- Pivot housing in the middle of a vehicle's rocking rear axle, which swings ±5° on a fixed pin.
- Datum: the pin's axis, at mid-length.
- Pin 35 mm, held in two plates whose inner faces stand 62.5 mm to each side of the datum.
- Two bought flanged bushes run on it: 35 bore, 39 outside, 26 long including a 2 mm flange of 47 mm diameter. End play is 0.5 mm a side.
- The housing crosses the axle's beam, a box tube 100 mm wide along the pin, 80 mm high, with 4 mm walls, through a 50 mm hole in each side wall, and is joined to it for good.
- Loads: 10.5 kN upright; 3.3 kN m about the vertical when the steering stalls.
- Mud and water. 60 a year.

Bushes and plates settle the length: 125 mm between the plates, less two 2 mm flanges and two 0.5 mm plays, leaves 120 mm. That stands 10 mm out of the beam on each side, enough for a weld fillet all round.

The outside is 49.8 mm, which slips into the beam's 50 mm holes. A 47 mm flange then bears on the end face right out to its rim, even after the 0.5 mm edge chamfer. The bore is 39 mm for the bushes' press fit, which leaves a 5.4 mm wall.

The hard case is the steering stall. With the bushes' middles 98 mm apart, 3.3 kN m puts 34 kN on each, or 37 MPa over 35 x 26 mm. Placing them at the very ends keeps that force low.

I turn it from S355, which welds to the beam without trouble. Welding pulls the bore out of true, so I turn it to only 37 mm at first, and it is bored to size afterwards, both ends in one pass. The model shows the finished 39 mm.

The model, in build123d:

```python
"""Rocker sleeve."""

from functools import cache
from build123d import *

LEAD_IN = 0.5


def contour(steps, inside=False, lead=LEAD_IN):
    """The (radius, z) line of turned steps, with a lead-in on each edge that stands out."""
    way, line = 1 if inside else -1, []
    for k, (d, z0, z1) in enumerate(steps):
        free = [not 0 <= j < len(steps) or (steps[j][0] - d) * way > 2 * lead + 0.2 for j in (k - 1, k + 1)]
        line += [(d / 2 + way * lead, z0), (d / 2, z0 + lead)] if free[0] else [(d / 2, z0)]
        line += [(d / 2, z1 - lead), (d / 2 + way * lead, z1)] if free[1] else [(d / 2, z1)]
    return line


ROCK_BUSH = (39, 26)
SLEEVE_D = 50
SLEEVE_HALF = 60
ROCKER_SLEEVE = [(SLEEVE_D - 0.2, -SLEEVE_HALF, SLEEVE_HALF)], [(ROCK_BUSH[0], -SLEEVE_HALF, SLEEVE_HALF)]


def outline(corners, plane=Plane.XY):
    """A polygon; a third number at a corner is its radius."""
    if sum(a[0] * b[1] - a[1] * b[0] for a, b in zip(corners, [*corners[1:], corners[0]])) < 0:
        corners = corners[::-1]
    with BuildSketch() as shape:
        Polygon(*[c[:2] for c in corners], align=None)
        for x, y, *radius in corners:
            if radius:
                fillet(shape.vertices().sort_by_distance((x, y, 0))[0], radius[0])
    return plane * shape.sketch


def turned(outside, inside):
    """The half section of a turned piece."""
    bore = contour(inside, True) if inside else [(0, outside[0][1]), (0, outside[-1][2])]
    return outline(contour(outside) + bore[::-1], Plane.XZ)


def lathe_piece(steps):
    with BuildPart() as piece:
        revolve(turned(*steps), Axis.Z)
    return piece.part


@cache
def make_rocker_sleeve():
    return lathe_piece(ROCKER_SLEEVE)


result = make_rocker_sleeve()
```
